A ring of stacked sheets closes the magnetic circuit round a twelve-tooth stator core and holds it in a servo motor's housing. Centred on the axis, the aluminium housing's bore is 75 mm, -0.021/+0.009. The teeth are 5.6 wide, end at radius 33.5 and stand every 30° from 0°; coils between them reach radius 33.0 with their paper still to go round them. At -45° a 4 mm dowel in the housing ends 36.5 from the axis. A moulded ring on the rear end needs three places to locate it. The sheet must carry 3.8e-4 Wb over a stack length of 80 mm, and pass 11.5 N m to the housing at 100 °C. Sheets are 0.5 mm, 160 to a motor: 3.2 million a year.

Grip at 100 °C sets the outside diameter. Aluminium outgrows steel by 75 x 11.4e-6 x 80 = 0.07 mm, so the ring is 75.1 mm, -0.01/+0.08, and at least 0.08 mm tight when cold.

The bore is 66.5 mm, which leaves 4.3 mm of iron behind the slots: 3.8e-4 / (4.3 x 80 x 0.97 mm²) = 1.1 T. Twelve shallow recesses take the tooth ends with 0.02 mm of play.

The dowel needs a notch, 4.1 mm wide and 1.25 deep. There are three, 120° apart, each on a slot's centre and between a different pair of phases, so they weaken all phases alike; they also locate the moulded ring. The neck at a notch is 3.05 mm and runs at 1.6 T.

M400-50A is stamped, with six half-sheared pegs behind slots that have no notch.

The part in build123d (millimetres):

```python
"""Yoke lamination."""

from math import cos, radians, sin
from build123d import *

BORE_D = 75                     # the housing's bore, K7
PIN_D = 4
SHEET = 0.5
DIMPLE_D, DIMPLE_H, DIMPLE_GRIP = 1, 0.25, 0.02                 # half-sheared pegs interlock the sheets of every pack in the die
STATOR_D = BORE_D + 0.1
TEETH = 12
TOOTH_W = 5.6
TOOTH_END = 33.5
SHEET_CORNER = 0.25
YOKE_BORE = 66.5
TOOTH_PLAY = 0.02
NOTCH_W, NOTCH_AT = PIN_D + 0.1, 36.3           # round the yoke, for the dowel and the moulded ring's tabs
NOTCHES, NOTCH_ANGLE = 3, -45   # one behind a slot between each pair of phases, so that their cogging cancels; the first lies over the dowel
DOWN = (Align.CENTER, Align.CENTER, Align.MAX)


def polar(r, angle):
    return r * cos(radians(angle)), r * sin(radians(angle))


TOOTH_ANGLES = [360 / TEETH * k for k in range(TEETH)]
HALF_SLOT = 180 / TEETH


def interlocked(outline, dimples):
    """A sheet with a pit at each dimple, and under it a peg that grips the pit of the sheet before."""
    with BuildPart() as sheet:
        extrude(outline, SHEET, dir=(0, 0, 1))
        with Locations(*dimples):
            Cylinder((DIMPLE_D + DIMPLE_GRIP) / 2, DIMPLE_H, align=DOWN)
        with Locations(*[(x, y, SHEET) for x, y in dimples]):
            Cylinder(DIMPLE_D / 2, DIMPLE_H, align=DOWN, mode=Mode.SUBTRACT)
    return sheet.part


YOKE_DIMPLES = [polar((YOKE_BORE + BORE_D) / 4, a + HALF_SLOT) for a in TOOTH_ANGLES[1::2]]

with BuildSketch() as outline:
    Circle(STATOR_D / 2)
    Circle(YOKE_BORE / 2, mode=Mode.SUBTRACT)
    with PolarLocations(TOOTH_END / 2, TEETH):
        RectangleRounded(TOOTH_END + 2 * TOOTH_PLAY, TOOTH_W + 2 * TOOTH_PLAY, SHEET_CORNER, mode=Mode.SUBTRACT)
    with PolarLocations(NOTCH_AT + NOTCH_W / 2, NOTCHES, NOTCH_ANGLE):
        RectangleRounded(NOTCH_W, NOTCH_W, SHEET_CORNER, mode=Mode.SUBTRACT)

result = interlocked(outline.sketch, YOKE_DIMPLES)
```
